- Job: the hook on the moving cover that a latch clamp's wire loop pulls on.
- Datum: midway between the screws, on the mounting face; x toward the clamp, z up.
- Loop: its cross bar is 3.6 mm wire, straight from y = -6.5 to 6.5, and seats with its axis at x = -2.5, z = 12.85. The inner sides of its legs are at y = ±8.2.
- Load: 1,670 N toward +x, shared evenly. The bar must not lift out while pulled.
- Hooking: a loop lying on the mounting face is pulled toward +x while rising at 25 to 31°. It must climb into the seat unaided.
- Screws: two M4 at x = ±5, y = 0, with heads up to 8 mm and no washers.
- Room: closed, the clamp's handle comes as near as x = 13.
- Rain and fresh-water washing.
- Quantity: 100,000 a year.

Two walls share the pull and leave the screws between them, so the catch is a channel of 2 mm stainless 304, made in a progressive die. It is 13.5 mm wide, which leaves 1.45 mm to each leg of the loop. The outer notch edges are eased by 0.25 mm, so the walls bear on the straight part of the bar.

The notches have a 2 mm radius for the 1.8 mm radius wire, with 38° ramps leading in from above and below. The edge that faces away from the clamp leans back 20°: a loop pulled at 25° then climbs up to a friction of tan 45° = 1.0.

The screw at x = -5 sets how far out this edge stands. If the edge started at x = -10, an M4 socket head, 7 mm wide and 4 mm high, would stand 0.7 mm past it at its top, and the bar would climb the head's upright side only up to a friction of tan 25° = 0.47, which dry stainless steel can exceed. So the edge starts at x = -11, with its top corner 6.3 mm up. The head then lies 0.3 mm behind it, a little more than the 0.25 mm that the screw can shift in its hole. Over the head the ramp below the notch starts at 27°. From x = -6 up it has its 38°, because the loop lies there when its nuts are let out. The catch is 21 mm long, and the datum lies midway between the screws.

Above the bend each wall carries 835 N × 8.85 mm over 127 mm³, or 58 MPa.

Between the bends only 5.5 mm of floor is flat. An 8.2 mm seat is coined around each 4.5 mm hole, so the screw heads sit flat.

The part in OpenSCAD (millimetres):

```openscad
// Catch.

$fn = 96;

SHEET = 2;
BEND_R = SHEET;
EDGE_BREAK = 0.25;  // the die's roll on a punched edge: it eases the notches where the loop's bends begin
SCREW_HOLE = 4.5;  // ISO 273 medium clearance for M4
PIVOT_Z = 14;
CRANK = 16.5;
PAST_CENTRE = 4;  // degrees that the locked crank points below level
PIN_Z = PIVOT_Z - CRANK * sin(PAST_CENTRE);
CATCH_WIDTH = 13.5;
CATCH_LENGTH = 21;
CATCH_HEIGHT = 19.5;
CATCH_HOLES = 10;
NOTCH_X = -2.6;
NOTCH_R = 2;
NOTCH_ANGLE = 38;
HOOK_X = -4.1;
HOOK_LEAN = 1;
TOE_LEAN = 20;  // degrees that the toe leans back, so that a loop lying on the lid rides up it
TOE_X = -11;  // the toe's foot, far enough out that a socket head in the front hole stays behind its edge
TOE_Z = 6.3;  // the toe's top corner, just above that head
RAMP_X = -6;  // from here up the lower ramp has the notch's angle
SEAT_D = 8.2;  // coined flat for M4 heads, ISO 4762 and ISO 7045

eps = 0.01;
end = CATCH_LENGTH + TOE_X;  // the catch's back
outer = CATCH_WIDTH / 2;

function xy(c) = [c[0], c[1]];

// Points of the arc of radius r that rounds corner b between its neighbours a and c.
function fillet_points(a, b, c, r) =
    r == 0 ? [b] :
    let (
        u = (a - b) / norm(a - b),
        v = (c - b) / norm(c - b),
        half = acos(u * v) / 2,
        t = r / tan(half),
        centre = b + (u + v) / norm(u + v) * r / sin(half),
        s = b + u * t - centre,
        start = atan2(s[1], s[0]),
        sweep = (180 - 2 * half) * sign(cross(v, u)),
        n = max(1, ceil($fn * abs(sweep) / 360))
    )
    [
        b + u * t,
        for (i = [1:1:n - 1]) centre + r * [cos(start + sweep * i / n), sin(start + sweep * i / n)],
        b + v * t
    ];

// A face from corners [x, y, radius].
module rounded(corners) {
    n = len(corners);
    polygon([
        for (i = [0:n - 1])
            each fillet_points(xy(corners[(i + n - 1) % n]), xy(corners[i]),
                               xy(corners[(i + 1) % n]), corners[i][2])
    ]);
}

// Corners [x, z, radius] of a catch wall: toe, ramp, notch, hook and back.
function hook_outline() =
    let (
        slope = tan(NOTCH_ANGLE),
        lean = tan(TOE_LEAN),
        root = NOTCH_X + NOTCH_R / sin(NOTCH_ANGLE)
    )
    [
        [TOE_X + TOE_Z * lean, TOE_Z, 1.5],
        [RAMP_X, PIN_Z - (root - RAMP_X) * slope, 3],
        [root, PIN_Z, NOTCH_R],
        [HOOK_X, PIN_Z + (root - HOOK_X) * slope, 1.5],
        [HOOK_X, CATCH_HEIGHT, 1.5],
        [end - HOOK_LEAN, CATCH_HEIGHT, 3],
        [end, CATCH_HEIGHT / 3, 10]
    ];

side = [
    [outer, 0, BEND_R + SHEET],
    [outer, CATCH_HEIGHT, 0],
    [outer - SHEET, CATCH_HEIGHT, 0],
    [outer - SHEET, SHEET, BEND_R]
];

module screw_hole() {
    translate([0, 0, -eps])
        cylinder(h = SHEET + BEND_R + eps, d = SCREW_HOLE);
    translate([0, 0, SHEET])
        cylinder(h = BEND_R + eps, d = SEAT_D);
}

// Eases the edge of a notch, from the outer face inwards along +z.
module notch_break() {
    translate([0, 0, -eps])
        cylinder(h = 2 * EDGE_BREAK + eps, r1 = NOTCH_R + EDGE_BREAK + eps, r2 = NOTCH_R - EDGE_BREAK);
}

module catch() {
    difference() {
        intersection() {
            rotate([90, 0, 90])
                linear_extrude(height = 2 * CATCH_LENGTH, center = true)  // the outline cuts both ends
                    rounded(concat(side, [for (i = [3:-1:0]) [-side[i][0], side[i][1], side[i][2]]]));
            rotate([90, 0, 0])
                linear_extrude(height = CATCH_WIDTH, center = true)
                    rounded(concat([[TOE_X, 0, 0]], hook_outline(), [[end, 0, 0]]));
        }
        for (x = [-CATCH_HOLES / 2, CATCH_HOLES / 2])
            translate([x, 0, 0])
                screw_hole();
        for (m = [0, 1])
            mirror([0, m, 0])
                translate([NOTCH_X, -outer, PIN_Z])
                    rotate([-90, 0, 0])
                        notch_break();
    }
}

catch();
```
